Design the half of a small gearbox on which the gears are stacked during assembly. Depths run from the joint into this half; x runs from the output shaft's axis toward the nose.

The half may be 9.5 mm deep, 11.5 mm at the strap's hook, and 22.5 mm high. Its outside follows the TT gearmotor: a nose tab with a 2.8 mm hole at x = 13.75, and 1.5 mm holes, 5.5 mm deep from outside, at (8.4, ±8.4). A plastic output shaft passes right through, 5.60 mm across at depth 1.2 and 5.42 mm at 9.5. A gear turning on it has its underside at depth 1.1. At x = -11.25 stands a steel pin, 2 x 18 mm, with its foot at depth 7.8. It must stay put when the box is opened. The gear on it has its underside at depth 4.2.

The mating half has sockets of 1.6 mm, 2.5 mm deep, at (8.4, ±8.4), (-7, ±9.5) and (-23.7, ±9.3). Two 2 mm thread-forming screws enter 6 mm at (-22.4, ±5), and M3 bolts pass at (-20.3, ±8.75). A motor, 20 mm across and 15 mm over flats, butts at x = -25.6, and its nose, 6 mm across and 1.6 mm long, reaches in. An elastic strap 0.9 mm thick holds it; the strap's eye, 6.2 mm wide, catches this half at x = -30. The shaft presses here with about 6 N. We need 4,000 a year.

Two tall bosses set the height of the gear stack, so no washers are needed. The shaft's boss rises to depth 1.2 and the pin's to 4.3, each 0.1 mm below its gear. The first also makes a bearing about 8 mm long, which keeps the overhung shaft straight; its bore follows the shaft's taper with 0.15 mm of play.

Because the shaft runs in the plastic, the material is acetal, injection moulded with 1.3 mm walls, thinning to 0.9 to 1.0 mm round the motor.

The pin's hole is 1.96 mm for a 2 mm pin and grips it over about 3 mm, so the pin stays upright while gears are dropped on. Six pegs of 1.5 mm line up the halves, with chamfered tips to find their sockets. Pilot holes of 1.5 mm go 7.2 mm deep, past the screws' tips. Solid bosses carry the M3 bolts' clamping force. The neck and its hook hold half of the motor and one leg of the strap.

The part in CadQuery (millimetres):

```python
"""Inner gear case: pegs, pilot holes, and the tall bosses that the gears stand on.

z is the depth from the joint into this half. The heights of the gears, pin and shaft (CROWN_Z, FIRST_Z, OUTPUT_Z, PIN_Z, and z in shaft_d) run the other way, toward the mating half.
"""

from math import radians, tan
import cadquery as cq

CASE_H, CASE_W, CASE_NOSE, CASE_TAIL, CASE_CORNER = 22.5, 19, 11.25, -25.6, 5
CASE_WALL, CASE_FLOOR, CASE_EDGE = 1.3, 1.3, 0.6
DRAFT, BORE_DRAFT = 1, 0.6
NECK_END, NECK_D, NECK_W, NECK_PLAY = -37, 22.2, 16.9, 0.15
FIX_X, FIX_PITCH, FIX_D, FIX_BOSS_D = -20.3, 17.5, 3.1, 5.4
TAB_L, TAB_W, TAB_T, TAB_HOLE = 5, 5, 1.3, 2.8
HOOK_X, HOOK_W, HOOK_TOP, HOOK_LIP, HOOK_RAMP = -30, 5.6, 11.5, 0.8, 3.2
HOOK_UNDER, HOOK_BLADE = 9.6, 1.3
CASE_SCREW = (-22.4, 5)
CASE_SCREW_BOSS_D = 4
CASE_SCREW_HOLES = (1.5, 2.2, 4)  # pilot, clearance and counterbore for a 2 mm thread-forming screw
PEGS, PEG_D, PEG_L, PEG_BOSS_D = [(8.4, 8.4), (-7, 9.5), (-23.7, 9.3)], 1.5, 2, 3.3
NOSE_HOLE = (1.5, 5.5)  # diameter and depth, in the two nose corners of each half
SHAFT_BOSS_D, PIN_BOSS_D = 7.6, 4.4
MODULE = 0.5
CROWN_PINION_TEETH, FIRST_TEETH = 9, 36
GEAR_CENTRES = MODULE * (CROWN_PINION_TEETH + FIRST_TEETH) / 2
BORE_PLAY, PIN_PRESS = 0.15, 0.04  # on the diameter: where gears and shaft run, and where the pin stands in the inner half
END_PLAY = 0.1
LEAD_IN = 0.3
CROWN_Z = (-4.2, -2.8, 2.8)  # each gear along the shaft: underside, top of its wheel, top of its pinion
FIRST_Z = (-1.1, 1.1, 5.4)
OUTPUT_Z = (5.5, 7.9, 8.1)  # the last is the top of its thrust collar
PIN_D = 2
PIN_Z = -7.8
SHAFT_D = 5.4
SHAFT_L = 37
SHAFT_FLAT_L = 8
MOTOR_D = 20
MOTOR_FLATS = 15
MOTOR_NOSE = (6, 1.6)
ROOM_Z = CASE_W / 2 - CASE_FLOOR
SIDES = (-1, 1)


def both_sides(points):
    return [(x, side * y) for x, y in points for side in SIDES]


def drafted(depth):
    return abs(depth) * tan(radians(BORE_DRAFT))


def shaft_d(z):
    """The output shaft at that height: full TT size over both flats, and drafted from there up to its gear."""
    return SHAFT_D + 2 * drafted(SHAFT_L / 2 - SHAFT_FLAT_L - (z if z > OUTPUT_Z[0] else -z))


def core_pin(points, d, at, to):
    """Drafted holes: d at the height `at`, widening toward `to`."""
    pin = cq.Solid.makeCone(
        d / 2, d / 2 + drafted(to - at), abs(to - at), cq.Vector(0, 0, at), cq.Vector(0, 0, to - at)
    )
    return cq.Workplane("XY").pushPoints(points).eachpoint(lambda loc: pin.moved(loc), combine=True)


def lead_in(x, d, z):
    """The chamfer of a bore that opens downward at that height."""
    return cq.Workplane(
        obj=cq.Solid.makeCone(d / 2 + LEAD_IN, d / 2 - LEAD_IN, 2 * LEAD_IN, cq.Vector(x, 0, z))
    )


def case_block(height, inset=0.0):
    """The drafted outline of the case, rounded at the nose."""
    outline = (
        cq.Sketch()
        .rect(CASE_NOSE - CASE_TAIL - 2 * inset, CASE_H - 2 * inset)
        .vertices(">X")
        .fillet(CASE_CORNER - inset)
    )
    return (
        cq.Workplane("XY", origin=((CASE_NOSE + CASE_TAIL) / 2, 0, 0))
        .placeSketch(outline)
        .extrude(height, taper=DRAFT)
    )


def neck_bar(d, flats):
    """The upper half of a flatted bar along the neck, with its free end drafted."""
    return (
        cq.Workplane("YZ", origin=(NECK_END, 0, 0))
        .circle(d / 2)
        .extrude(CASE_TAIL + CASE_WALL / 2 - NECK_END)
        .intersect(cq.Workplane("XY").rect(-2 * NECK_END, 2 * CASE_H).extrude(flats / 2, taper=DRAFT))
    )


def boss(points, d, low):
    """Drafted bosses that hang from the case's floor down to that height."""
    return (
        cq.Workplane("XY", origin=(0, 0, low))
        .pushPoints(points)
        .circle(d / 2)
        .extrude(ROOM_Z - low, taper=-DRAFT)
    )


def case_shell():
    """What both halves share. The joint lies at z = 0 and the floor above it."""
    room = case_block(ROOM_Z, CASE_WALL).faces(">Z").edges().fillet(0.4)
    for spots, d in (([(FIX_X, FIX_PITCH / 2)], FIX_BOSS_D), ([CASE_SCREW], CASE_SCREW_BOSS_D), (PEGS, PEG_BOSS_D)):
        room = room.cut(boss(both_sides(spots), d, 0))

    shell = case_block(CASE_W / 2).faces(">Z").edges().fillet(CASE_EDGE)
    # neck: the motor lies in it and bears on the tail wall
    neck = neck_bar(NECK_D, NECK_W).cut(neck_bar(MOTOR_D + NECK_PLAY, MOTOR_FLATS + NECK_PLAY))
    # nose tab
    tab = (
        cq.Workplane("XY", origin=(CASE_NOSE, 0, 0))
        .placeSketch(cq.Sketch().rect(2 * TAB_L, TAB_W).vertices().fillet(0.8))
        .extrude(TAB_T, taper=DRAFT)
    )
    shell = shell.union(neck).union(tab).cut(max(room.solids().vals(), key=lambda s: s.Volume()))

    # hook for the strap, with a ramp toward the motor
    hook = (
        cq.Workplane("XZ")
        .polyline([
            (HOOK_X, NECK_W / 2), (HOOK_X, HOOK_UNDER), (HOOK_X + HOOK_LIP, HOOK_UNDER), (HOOK_X + HOOK_LIP, HOOK_TOP),
            (HOOK_X - HOOK_RAMP / 2, HOOK_TOP), (HOOK_X - HOOK_RAMP, NECK_W / 2),
        ])
        .close()
        .extrude(HOOK_W / 2, both=True)
    )
    blade = cq.Workplane("XY", origin=(HOOK_X + HOOK_BLADE / 2, 0, 0)).rect(HOOK_BLADE, HOOK_W).extrude(HOOK_UNDER)
    motor_nose = (
        cq.Workplane("YZ", origin=(CASE_TAIL, 0, 0))
        .circle((MOTOR_NOSE[0] + NECK_PLAY) / 2)
        .extrude(CASE_WALL + 0.3)
    )
    tab_hole = (
        cq.Workplane("XY", origin=(CASE_NOSE + TAB_L / 2, 0, 0))
        .circle(TAB_HOLE / 2)
        .extrude(CASE_W, both=True)
    )
    return (
        shell.union(hook)
        .cut(blade)
        .cut(motor_nose)
        .cut(tab_hole)
        .cut(core_pin(both_sides(PEGS[:1]), NOSE_HOLE[0], CASE_W / 2 - NOSE_HOLE[1], CASE_W / 2))
    )


case = (
    case_shell()
    .union(boss([(0, 0)], SHAFT_BOSS_D, END_PLAY - FIRST_Z[0]))
    .cut(core_pin([(0, 0)], shaft_d(-CASE_W / 2) + BORE_PLAY, CASE_W / 2, 0))
    .cut(lead_in(0, shaft_d(FIRST_Z[0]), END_PLAY - FIRST_Z[0]))
    .cut(core_pin(both_sides([(FIX_X, FIX_PITCH / 2)]), FIX_D, CASE_W / 2, 0))
    .union(boss([(-GEAR_CENTRES, 0)], PIN_BOSS_D, END_PLAY - CROWN_Z[0]))
    .cut(cq.Workplane("XY", origin=(-GEAR_CENTRES, 0, 0)).circle((PIN_D - PIN_PRESS) / 2).extrude(-PIN_Z))
    .cut(lead_in(-GEAR_CENTRES, PIN_D, END_PLAY - CROWN_Z[0]))
    .cut(core_pin(both_sides([CASE_SCREW]), CASE_SCREW_HOLES[0], ROOM_Z - 1, 0))
    .union(cq.Workplane("XY").pushPoints(both_sides(PEGS)).circle(PEG_D / 2).extrude(-PEG_L))
    .faces("<Z")
    .edges()
    .chamfer(LEAD_IN)
)

result = case
```
